- Every eighth slat of a hinged steel chip belt carries one of these. It pushes chips along the upper run, then sweeps the floor and the coolant screen on the way back.
- Datum: the slat's outer face, and its trailing hinge rod.
- The slat is 1.5 thick and 508 wide. Its hinge curls leave the face free from 5.6 to 26.1 ahead of the rod.
- On the return run the casing's floor passes 23.6 from the slat's face.
- On the upper run two fixed lips, 495 apart, hang to 12.6 above the face. The belt wanders 1.5 to each side.
- Chips lie about 18 deep.
- Load: in a jam up to 3,900 N, perhaps all at one end. The thin slat must not be bent by it.
- Wet with coolant, scraped by chips.
- 4,000 a year. Dies are allowed only above 10,000.

A jam may catch one end with 3,900 N, and a single upright strip would pass that into a short length of 1.5 mm slat. So the cleat is an inverted V with both toes welded down. With the slat it closes a triangular tube, which resists twisting and spreads the pull along the hinge.

- **Section.** The sheet is 2.5 thick. The leading face is upright, to push chips, and the back leans 30 degrees. The base takes up 5.7 to 25 ahead of the rod, between the curls.
- **Height 21.** This tops the 18 of chips and passes the floor at 23.6 - 21 = 2.6, close enough to sweep it.
- **Length 475.** The cleat stands higher than the lips' lower edges, so it must run between them. It has 10 at each end, or 8.5 when the belt has wandered.

S355 gives more strength than plain mild steel and still folds and welds. At 4,000 a year it is laser-cut and folded in an acute die on the brake.

The part in FreeCAD (millimetres):

```python
"""Cleat. Both toes are welded down, so that it closes a triangular tube with its slat. This spreads a jam's pull along the hinge, even if one end is caught.

The origin lies on the slat's outer face, 25 ahead of the trailing rod and midway along the cleat. x points the way the belt runs, and z away from the slat."""

import math
import FreeCAD as App
import Part
from FreeCAD import Vector

CLEAT_L = 475
CLEAT_H = 21
CLEAT_T = 2.5
CLEAT_LEAN = 30


def folded(corners, t, r=None):
    """Section of a sheet that lies to the left of a line of corners; r is the inside radius of its bends."""
    r = r or t
    line = [Vector(x, 0, z) for x, z in corners]
    ways = [(b - a).normalize() for a, b in zip(line, line[1:])]
    lefts = [Vector(-w.z, 0, w.x) for w in ways]
    near, far = [line[0]], [line[0] + lefts[0] * t]
    for p, m, n, way in zip(line[1:], lefts, lefts[1:], ways[1:]):
        bend = r + t if m.dot(way) > 0 else -r
        centre = p + (m + n) * (bend / (1 + m.dot(n)))
        middle = (m + n).normalize()
        near += [centre - v * bend for v in (m, middle, n)]
        far += [centre - v * (bend - t) for v in (m, middle, n)]
    near.append(line[-1])
    far.append(line[-1] + lefts[-1] * t)

    edges = []
    for side, end in ((near, far[-1]), (far[::-1], near[0])):
        edges.append(Part.LineSegment(side[0], side[1]).toShape())
        for i in range(1, len(side) - 1, 3):
            edges.append(Part.Arc(*side[i:i + 3]).toShape())
            edges.append(Part.LineSegment(side[i + 2], side[i + 3]).toShape())
        edges.append(Part.LineSegment(side[-1], end).toShape())
    return Part.Face(Part.Wire(edges))


lean, nose = math.radians(CLEAT_LEAN), 2 * CLEAT_T
apex, toe = CLEAT_H - nose + nose / math.tan(lean / 2), CLEAT_T * math.sin(lean)
section = folded([(0, 0), (0, apex), ((toe - apex) * math.tan(lean), toe)], CLEAT_T)
cleat = section.translated(Vector(0, -CLEAT_L / 2, 0)).extrude(Vector(0, CLEAT_L, 0))

result = cleat
Part.show(result)
```
